At each end of a linear guide carriage a seal must wipe the rail clean of chips and coolant and keep the grease in. Measure from the rail's middle and from 6 mm above its foot.

The rail is 28 wide, with its top at 17 and corners of 3.5 radius. Each side has a groove at height 8 with a 7.4 mouth eased at 45 degrees, and in it a slot 2.5 wide whose floor is 9.5 out. The groove's flanks have 3.5 radius and touch, at 45 degrees, a 6.35 ball centred 14.5 out. The seal lies on the outer face of a cap that is 58.5 wide and 33.5 high at the body, and whose draft leaves 58.06 by 33.06 at that face. It contains a steel core 0.76 thick, flat on the cap. Two M3 screws at (±24, 26), heads 5.6 across, and a 9 mm shim under the grease fitting at (0, 26) must all bear on that steel. Side wipers, between heights 1.4 and 3.5, end 0.15 short of this seal and need closing off. Speed reaches 1.5 m/s, at 5 to 50 °C. Make 40,000 yearly.

Grease and coolant both suit nitrile. It is moulded and cured onto the primed core, which stands on pins through its own three holes.

The plate is 58 x 33.3 x 1.7, just inside the cap's outline at the body, and leaves 0.94 of rubber over the steel. At the foot it overhangs the cap's drafted face by 0.22, which does no harm. The lip stands 2.2 outward, so it meets the chips first. Its edge is 0.6 wide and overlaps the rail's top and sides by 0.25, enough to follow the rail without much drag. At each groove the lip runs to a rounded point about 9.86 out, which reaches into the slot but stays off its floor. Blends of 3 radius lead into the points, so the lip has no sharp corner to tear from.

In the groove the overlap is uneven, and least where the balls bear, so that place sets the point's reach. If the point's flanks met 9.9 out, the overlap there would be only (14.5 - 9.9) / √2 - 3.175 = 0.08, which the moulding's tolerance can use up. They meet 9.65 out, which gives (14.5 - 9.65) / √2 - 3.175 = 0.25. The mouth's edges then have 0.64, and the point stays 0.36 off the slot's floor. Points this long leave less of the lip's straight sides above them: blends of 3.5 radius would end at height 13.55, but the lip's top corners begin at 13.5. Blends of 3 end at 13.34.

Recesses of 7 and 9.4 mm bare the core for the screw heads and the shim, so no rubber is squeezed under them. Low sills reach in to 13.75 and cover the ends of the side wipers, all but the gap of 0.15.

The model, in CadQuery:

```python
"""End seal."""

import math

import cadquery as cq

RAIL_W, RAIL_H, RAIL_R, BLOCK_H = 28, 23, 3.5, 42
TOP = 36
RAIL_TOP = TOP - BLOCK_H + RAIL_H
CHANNEL_X, CHANNEL_Y, CHANNEL_R = RAIL_W / 2 + 1, RAIL_TOP + 1.5, 2.3
EDGE_BREAK = 0.4
SCREW_SPAN = 48
SCREW_Y = 26
RACE_Y = 8
CAP_CHAMFER = 2
PORT_Y = 26  # 9 over the rail, so that a grease gun's coupler of 15 goes on
SEAL_W, SEAL_H, SEAL_T, SEAL_RECESS = 58, 33.3, 1.7, 7
LIP_L, LIP_TIP, LIP_GRIP, LIP_ROOT_X, LIP_ROOT_Y = 2.2, 0.6, 0.25, 16.4, RAIL_TOP + 2
TAB_X, TAB_R, TAB_ROOT_X, TAB_ROOT_R, TAB_BLEND = 9.65, 0.5, 13.8, 2, 3  # the lip runs to a point in each groove; larger blends would meet its top corners
TAB_BACK_X = 11.2
CORE_T = 0.76
CORE_INSET = 1
CORE_RIM = 0.9
CORE_R = 0.6
CORE_TAB = 12.7
WIPER_LOW = 1.4
WIPER_NECK = 2.3
SHIM_RECESS = 9.4
CORE_IN, CORE_OUT, CORE_TOP = CHANNEL_X + CORE_INSET, SEAL_W / 2 - CORE_INSET, SEAL_H - CORE_RIM
CORE_HALF = [
    (CORE_IN, CHANNEL_Y + CORE_INSET / 2, CHANNEL_R), (CORE_IN, RACE_Y + 2.2, CORE_R), (CORE_TAB, RACE_Y + 0.8, CORE_R),
    (CORE_TAB, RACE_Y - 0.8, CORE_R), (CORE_IN, RACE_Y - 2.2, CORE_R), (CORE_IN, CORE_INSET, CORE_R),
    (CORE_OUT, CORE_INSET, CAP_CHAMFER), (CORE_OUT, CORE_TOP, 2 * CAP_CHAMFER)]


def both_halves(half):
    return half + [(-x, y, r) for x, y, r in reversed(half)]


def rounded(corners):
    """A polygon whose corners have radii."""
    wire = cq.Wire.makePolygon([cq.Vector(x, y, 0) for x, y, _ in corners], close=True)
    for x, y, r in corners:
        if r:
            corner = min(wire.Vertices(), key=lambda v: math.dist(v.toTuple(), (x, y, 0)))
            wire = wire.fillet2D(r, [corner])
    return wire


def shield(width, height, thickness):
    """Plate with the outline of cap and end seal."""
    return (
        cq.Workplane("XY")
        .box(width, height, thickness, centered=(True, False, False))
        .edges("|Z and >Y").chamfer(CAP_CHAMFER)
        .edges("|Z and <Y").chamfer(CAP_CHAMFER / 2)
    )


def lip_outline(side, top, radius, point, point_r=TAB_R):
    """An arch round the rail, open below, with a blended point toward each groove."""
    reach = side - point
    return rounded(both_halves([(side, -top, 0), (side, RACE_Y - reach, TAB_BLEND), (point, RACE_Y, point_r),
                                (side, RACE_Y + reach, TAB_BLEND), (side, top, radius)]))


def lip_edge(offset):
    """The lip's edge, which grips the rail and the flanks of its grooves."""
    grown = offset - LIP_GRIP
    outline = lip_outline(RAIL_W / 2 + grown, RAIL_TOP + grown, RAIL_R + grown, TAB_X + offset * math.sqrt(2))
    return outline.moved(cq.Location(cq.Vector(0, 0, SEAL_T + LIP_L)))


def seal_throat():
    """The opening narrows to the lip; sills cover the ends of the side wipers."""
    throat = cq.Solid.makeLoft([lip_outline(CHANNEL_X, CHANNEL_Y - 0.5, RAIL_R, TAB_BACK_X), lip_edge(0)], True)
    sill_x = RAIL_W / 2 - LIP_GRIP
    sills = (
        cq.Workplane("XY", origin=(0, (WIPER_LOW + WIPER_NECK) / 2, 0))
        .rarray(CHANNEL_X + sill_x, 1, 2, 1)
        .rect(CHANNEL_X - sill_x, WIPER_NECK - WIPER_LOW)
        .extrude(SEAL_T + LIP_L)
    )
    return cq.Workplane(obj=throat).cut(sills)


plate = shield(SEAL_W, SEAL_H, SEAL_T).faces(">Z").edges().chamfer(EDGE_BREAK)

lip_root = lip_outline(LIP_ROOT_X, LIP_ROOT_Y, RAIL_R + 1.5, TAB_ROOT_X, TAB_ROOT_R)
lip_root = lip_root.moved(cq.Location(cq.Vector(0, 0, SEAL_T)))
lip = cq.Workplane(obj=cq.Solid.makeLoft([lip_root, lip_edge(LIP_TIP)], True)).intersect(
    cq.Workplane("XY").box(SEAL_W, SEAL_H, 2 * (SEAL_T + LIP_L), centered=(True, False, False))
)

core = cq.Workplane("XY").add(rounded(both_halves(CORE_HALF))).toPending().extrude(CORE_T)

screw_recesses = (
    cq.Workplane("XY", origin=(0, SCREW_Y, CORE_T))
    .rarray(SCREW_SPAN, 1, 2, 1)
    .circle(SEAL_RECESS / 2)
    .extrude(SEAL_T - CORE_T)
)
port_recess = (
    cq.Workplane("XY", origin=(0, PORT_Y, CORE_T))
    .circle(SHIM_RECESS / 2)
    .extrude(SEAL_T - CORE_T)
)

result = (
    plate.union(lip)
    .cut(seal_throat())
    .cut(core)
    .cut(screw_recesses)
    .cut(port_recess)
)
```
